Goods ride on this plate at the top level of an indoor delivery robot, up to 10 kg placed anywhere. Its surface should be smooth and easy to wipe.

Datum: the middle of the supporting column's rear face, x across, y to the rear.

- The column is 90 mm wide and stands in front of the plate, partly within its front edge.
- A bracket under the plate is 94 mm wide over its bent sides, with a flat top 86 mm wide, and runs from y = 1 to 321. It has holes for M5 at (±30, 26) and (±30, 286).
- Edge rails and corner guards surround the plate. Their inner faces lie at x = ±192, y = −2 and y = 373, with corners of 49 mm radius. The rails offer its edge a ledge 3 mm below the goods' level, and stand 10 mm above that level.
- Each guard takes one M3 screw from above, at (±172, 18) and (±172, 353).

Required: 500 a year.

The bracket supports only the middle 86 mm, so the plate must carry goods on wings 149 mm wide. The rails fix the thickness at 3 mm, and I check aluminium 5052-H32. With 10 kg at the very edge, spread over 200 mm, the root sees 98 N × 149 mm = 14.6 N·m on 200 × 3² / 6 = 300 mm³. That is 49 MPa, about a quarter of its yield strength, before counting the help of the rails. Steel would weigh three times as much at the robot's highest level.

The blank is laser-cut to 384 × 375 mm with 49 mm corners and stays flat. A shallow notch in the front edge, 91 mm wide, leaves the column 0.5 mm of room.

Over the bracket the plate has no holes. It is held by four aluminium studs, M5 × 10, welded on underneath at (±30, 26) and (±30, 286), so the top stays smooth and spilt drinks find no way through there. Laid on loosely, the plate would tip: 10 kg at its side edge turn it about the bracket's edge with 14.6 N·m, and its own 11 N hold back only 0.5 N·m. Flange nuts draw it down from below, and the bracket's holes must be 7 mm wide, to take the studs' 6.5 mm flanges. Drinks can still run down the column through the gap at the notch; a bead of silicone from rail to rail closes it once the tray is fitted. Only the four guard screws get holes, threaded M3 in the plate.

The model, in CadQuery:

```python
"""Top tray. Origin: the middle of the robot, level with the plate's underside. The brief's datum, the column's rear face, lies at y = -96."""

import math
import cadquery as cq

BOX_W = 390
BOX_L = 420
BOX_R = 52
SHELF_T = 3
COLUMN_W = 90
COLUMN_D = 40
COLUMN_Y = -116
COLUMN_BACK = COLUMN_Y + COLUMN_D / 2
NOTCH_PLAY = 0.5
TRAY_REAR = 280
TOP_TRAY = (991, -101)
RAIL_T = 3
GUARD_HOLE_R = 41
BRACKET_X = 30
TRAY_STUD_YS = (-70, 190)
STUD_D, STUD_L = 5, 10  # aluminium weld studs
STUD_FLANGE_D, STUD_FLANGE_T = 6.5, 1  # lies in the bracket's hole

front = TOP_TRAY[1]
rear = TRAY_REAR
inset = RAIL_T
middle = (front + rear) / 2
guard_spread = 2 * GUARD_HOLE_R * math.cos(math.radians(45))

notch = (
    cq.Workplane("XY")
    .center(0, COLUMN_BACK + NOTCH_PLAY - BOX_L / 4)
    .rect(COLUMN_W + 2 * NOTCH_PLAY, BOX_L / 2)
    .extrude(SHELF_T)
    .edges("|Z")
    .fillet(2)
)

plate = (
    cq.Workplane("XY")
    .center(0, middle)
    .rect(BOX_W - 2 * inset, rear - front - 2 * inset)
    .extrude(SHELF_T)
    .edges("|Z")
    .fillet(BOX_R - inset)
    .cut(notch)
    .faces(">Z")
    .workplane(origin=(0, middle, 0))
    .rect(BOX_W - 2 * BOX_R + guard_spread, rear - front - 2 * BOX_R + guard_spread, forConstruction=True)
    .vertices()
    .hole(3)
)

# studs, welded on underneath
stud_points = [(side * BRACKET_X, y) for y in TRAY_STUD_YS for side in (1, -1)]
flanges = cq.Workplane("XY").pushPoints(stud_points).circle(STUD_FLANGE_D / 2).extrude(-STUD_FLANGE_T)
studs = cq.Workplane("XY").pushPoints(stud_points).circle(STUD_D / 2).extrude(-STUD_L)

result = plate.union(flanges).union(studs)
```
